A removable lid, 60 a year, closes the aileron servo's window in a drone's upper wing skin and shields the servo arm from the wind at up to 100 km/h. Measured forward and up from the aileron's hinge line, and from the arm towards the left wing's tip, the window runs from x = 49 to 97 and y = −38 to 8, the skin rises from about z = 12 at x = 46 to 16 at x = 100, and four 2.2 mm tapping screws enter posts at x = 56 and 90, y = −42 and 12. The arm turns 20° each way about x = 66 at z = 0, its tip reaches z = 21, wire and keepers stand up to 5.6 mm to each side of it, and a pushrod leaves rearward at z = 18.

The lid lies on a curved skin and needs a blister, so it is printed in PA12 powder. The plate follows the skin with a 0.25 mm gap and is 1.25 mm thick, which keeps the step in the airflow low. It covers 54 × 62 mm, enough to overlap the window and take the four screws outside its side edges.

Only the arm needs height. A blister about 17 mm wide at the plate rises to about z = 24.5 over it, with a 1.1 mm wall. That leaves about 2 mm over the arm's tip and just under 1 mm beside the pushrod. Its rear end is open for the rod, and the front fades into the plate.

Each screw has a 5.5 mm boss with a flat seat 2.4 mm over the skin, so the head bears squarely although the skin slopes.

CAD program (CadQuery, mm):

```python
"""Left wing servo cover. Lies on the skin, with a blister over the servo arm that is open to the pushrod."""

import math
import cadquery as cq

SEAM_DRAFT = math.tan(math.radians(2))
TRAILING_X = -142
ROOT_CHORD = 260
TIP_CHORD = 142
JOINT_Y = 440
TIP_Y = 1200
EDGE = 1.05
COVER_GAP = 0.25
WING_FOIL = {1: (0.074, 0.145), -1: (0.048, 0.065)}  # upper and lower side: crest by chord, slope of the trailing wedge
WEDGE = 56  # straight run ahead of the trailing edge
AILERON_CHORD = 48
AILERON_AT = cq.Vector(TRAILING_X + AILERON_CHORD, 642, 2)  # on the hinge line, at the horn
ARM_LENGTH = 18
BAY = (46, 100, -46, 16)
COVER_SCREWS = [(x, y) for x in (56, 90) for y in (-42, 12)]


def patch(x0, x1, y0, y1, radius, height):
    """A rectangular block with round corners."""
    middle = ((x0 + x1) / 2, (y0 + y1) / 2, 0)
    return cq.Workplane("XY", origin=middle).rect(x1 - x0, y1 - y0).extrude(height).edges("|Z").fillet(radius)


def curve(points, tangents=None):
    return cq.Edge.makeSpline(points, tangents, parameters=list(range(len(points))), scale=False)


def closed(first, second):
    """Two curves that run the same way, joined at both ends."""
    pairs = [(first.startPoint(), second.startPoint()), (first.endPoint(), second.endPoint())]
    ends = [cq.Edge.makeLine(a, b) for a, b in pairs if (a - b).Length > 1e-6]
    return cq.Wire.assembleEdges([first, *ends, second])


def arch(rows, k, side, inset=0.0):
    """Row k's upper or lower half, from left to right, inset square to the surface."""
    def spot(row, t):
        x, half, below, above, n = row
        r = (abs(math.cos(t)) ** n + abs(math.sin(t)) ** n) ** (-1 / n)
        z = (above if side > 0 else -below) * r * math.sin(t)
        return cq.Vector(x, (half - SEAM_DRAFT * abs(z)) * r * math.cos(t), z)

    points = []
    for t in (math.pi * i / 12 for i in range(13)):
        along = (spot(rows[k], t + 1e-3) - spot(rows[k], t - 1e-3)).normalized()
        out = cq.Vector(0, along.z, -along.y) * side
        run = spot(rows[min(k + 1, len(rows) - 1)], t) - spot(rows[max(k - 1, 0)], t)
        points.append(spot(rows[k], t) - out * (inset * math.hypot(1, run.dot(out) / run.x)))
    rise = points[6].z * math.pi / 12
    return curve(points, [cq.Vector(0, -SEAM_DRAFT * abs(rise), way * rise) for way in (1, -1)])


def hull(rows, inset=0.0):
    return cq.Solid.makeLoft([closed(arch(rows, k, 1, inset), arch(rows, k, -1, inset)) for k in range(len(rows))])


def ordinate(s, chord, crest, slope):
    """Height of one side at s behind the nose: a NACA nose up to the crest at 30%, a blend, and the straight wedge."""
    naca = lambda u: 0.2969 * math.sqrt(u) - 0.126 * u - 0.3516 * u ** 2 + 0.2843 * u ** 3 - 0.1015 * u ** 4
    front, back = 0.3 * chord, chord - WEDGE
    if s <= front:
        return crest * chord * naca(s / chord) / naca(0.3)
    if s >= back:
        return EDGE + slope * (chord - s)
    t = (s - front) / (back - front)
    return crest * chord * (1 + 2 * t) * (1 - t) ** 2 + (EDGE + slope * WEDGE) * t * t * (3 - 2 * t) + slope * (back - front) * t * t * (1 - t)


def foil_points(y, nose, chord, foil, side, inset=0.0):
    """One side of a section at y, from the nose to the trailing edge."""
    points = [cq.Vector(nose - inset, y, 0)]
    for s in (chord * (i / 16) ** 2 for i in range(1, 17)):
        low, z, high = (ordinate(s + step, chord, *foil[side]) for step in (-0.01, 0, 0.01))
        lean = math.atan((high - low) / 0.02)
        back = inset * math.sin(lean) if s < chord - WEDGE else 0
        down = inset * math.cos(lean) if s < chord - WEDGE else inset / math.cos(lean)
        points.append(cq.Vector(nose - s - back, y, side * (z - down)))
    return points


def foil_wire(*station, inset=0.0):
    return closed(curve(foil_points(*station, 1, inset=inset)), curve(foil_points(*station, -1, inset=inset)))


def wing_station(y):
    chord = ROOT_CHORD - (ROOT_CHORD - TIP_CHORD) * (max(y - JOINT_Y, 0) / (TIP_Y - JOINT_Y)) ** 2
    return y, TRAILING_X + chord, chord, WING_FOIL


def panel_body(inset=0.0):
    """The outer panel's solid, seen from the horn; a negative inset grows it outward, as for the plate and its gap."""
    stations = [wing_station(JOINT_Y + (TIP_Y - JOINT_Y) * k / 4) for k in range(5)]
    body = cq.Solid.makeLoft([foil_wire(*s, inset=inset) for s in stations])
    return body.moved(cq.Location(AILERON_AT * -1))


panel = panel_body()


def cover_seat(x, y):
    """Height of a cover screw's seat over the hinge line."""
    inside = cq.Edge.makeLine(cq.Vector(x, y, 0), cq.Vector(x, y, 60)).intersect(panel)
    return round(max(v.Z for v in inside.Vertices()) + 2.4, 1)


top = ARM_LENGTH + 6
blister = ((BAY[0], 9, 5, top, 4), (63, 9, 5, top + 0.5, 4), (80, 8.5, 5, top - 1, 4), (97, 4.5, 5, cover_seat(97, 0) - 2, 3))

cover = (
    cq.Workplane(obj=panel_body(-1.5))
    .intersect(patch(*BAY, 5, 30))
    .union(cq.Workplane(obj=hull(blister)))
)
for x, y in COVER_SCREWS:
    cover = cover.union(cq.Workplane("XY", origin=(x, y, 0)).circle(5.5 / 2).extrude(cover_seat(x, y)))
cover = (
    cover.cut(cq.Workplane("XY").pushPoints(COVER_SCREWS).circle(2.5 / 2).extrude(30))
    .cut(cq.Workplane("XY").box(120, 80, 41, centered=False).translate((0, -50, -40)))
    .cut(cq.Workplane(obj=hull(blister, 1.1)))
    .cut(cq.Workplane(obj=panel_body(-COVER_GAP)))
)

result = cover
```
